- Carries the upright pivot of a swinging bar above a rover's roof. One per rover, 10 a year.
- Datum: the pivot axis, at the upper bearing's top face. Heights are measured down from there.
- Bearings: two of 8 x 22 x 7 mm with a 35 mm spacer, 12 mm across, between their inner rings. The pivot bolt clamps only these steel parts.
- Support: a 20 x 20 mm slotted frame member runs across the rover. Its front face is 17 mm behind the axis, its top 7 mm down. Slots for M5 nuts run along its faces.
- The roof sheet, 3 to 6 mm down, has a 31 mm hole on the axis. A 1 mm gasket under it needs support 40 mm wide from the frame member to a flat bar that starts 22 mm ahead of the axis.
- Load: 132 N fore and aft, 12 mm above the datum.
- Cold and damp.

The pull is light: 132 N, 29 mm above the front screws, makes 3.8 N m. What matters is two bearing seats in line, with the roof closed round them. At ten a year I print the block in PETG, upright so that the seats build as circles, and ream both.

The barrel is 32 mm across and 49 mm long, for two bearings and the spacer. Above the frame it narrows to a 30 mm neck that passes the roof's hole and leaves 4 mm of wall round the upper bearing. Each seat ends on a shoulder that touches the outer ring only.

Two 7 mm flanges grip the frame member, one on its front and one underneath, each with two M5 holes 52 mm apart. Screws at right angles stop the block from tipping about one row. A shelf 5 mm thick and 40 mm wide runs forward to 21 mm ahead of the axis, 1 mm short of the flat bar, and backs the gasket.

The part in OpenSCAD (millimetres):

```openscad
// Pivot block.
// Hangs on the front of the middle cross member and carries the bar's bearings

$fn = 96;

TOP = 319;
BATTEN_FRONT = -94;  // rear end of the front battens
BATTEN_W = 40;
BATTEN_T = 5;
PROFILE = 20;
TOP_CROSS_X = -143;
FLANGE = 7;  // printed wall under an M5 x 12
HIGH_Z = TOP - PROFILE / 2;
B608 = [8, 22, 7];  // bore, outside, width
PRESS = 0.08;
PLAY = 0.3;
LEAD_IN = 0.5;
NOSE = 1;
SHOULDERS = 3;
CLEAR = 5.5;  // M5
SPACER = [8.2, 12, 35];  // bore, outside, length
BAR_X = -116;
BAR_Z = 327;
BLOCK_D = 32;
BLOCK_NECK = 30;
BLOCK_SCREWS = 26;
PIVOT_SPAN = SPACER[2] + 2 * B608[2];
BLOCK_TOP = BAR_Z - NOSE;

face = TOP_CROSS_X + PROFILE / 2 - BAR_X;
top = TOP - BLOCK_TOP;
under = TOP - PROFILE - BLOCK_TOP;
wide = BLOCK_SCREWS + 9;
eps = 0.01;

module boss(d, low, high) {
    translate([0, 0, low])
        cylinder(d = d, h = high - low);
}

module block(xs, ys, zs) {
    translate([xs[0], ys[0], zs[0]])
        cube([xs[1] - xs[0], ys[1] - ys[0], zs[1] - zs[0]]);
}

// A flat-bottomed press seat with a lead-in, its shoulder, and half of the bore beyond.
module bearing_seat(bearing, spacer) {
    width = bearing[2];
    seat = (bearing[1] - PRESS) / 2;
    relief = (bearing[1] - SHOULDERS) / 2;
    guide = spacer[1] / 2 + PLAY;
    middle = -(spacer[2] / 2 + width) - eps;

    rotate_extrude()
        polygon([
            [0, eps],
            [seat + LEAD_IN, eps],
            [seat + LEAD_IN, 0],
            [seat, -LEAD_IN],
            [seat, -width],
            [relief, -width],
            [relief, -width - 1],
            [guide, -width - 1 - (relief - guide)],
            [guide, middle],
            [0, middle]
        ]);
}

// Two press seats with shoulders. The bore between them keeps the spacer on the axis.
module bearing_pair(bearing, spacer) {
    bearing_seat(bearing, spacer);
    translate([0, 0, -spacer[2] - 2 * bearing[2]])
        mirror([0, 0, 1])
            bearing_seat(bearing, spacer);
}

module pivot_block() {
    difference() {
        union() {
            boss(BLOCK_D, -PIVOT_SPAN, top);
            boss(BLOCK_NECK, top - eps, 0);
            block([face, face + FLANGE], [-wide, wide], [under - eps, top]);
            block([face - PROFILE, face + FLANGE], [-wide, wide], [under - FLANGE, under]);
            block([face, 0], [-BLOCK_D / 2 + 2, BLOCK_D / 2 - 2], [under - FLANGE, top]);
            // the roof's gasket lies on it
            block([face, BATTEN_FRONT - BAR_X - 1], [-BATTEN_W / 2, BATTEN_W / 2], [top - BATTEN_T, top]);
        }
        bearing_pair(B608, SPACER);
        for (y = [-BLOCK_SCREWS, BLOCK_SCREWS]) {
            translate([face, y, HIGH_Z - BLOCK_TOP])
                rotate([0, 90, 0])
                    boss(CLEAR, -eps, FLANGE + eps);
            translate([TOP_CROSS_X - BAR_X, y, under])
                boss(CLEAR, -FLANGE - eps, eps);
        }
    }
}

pivot_block();
```
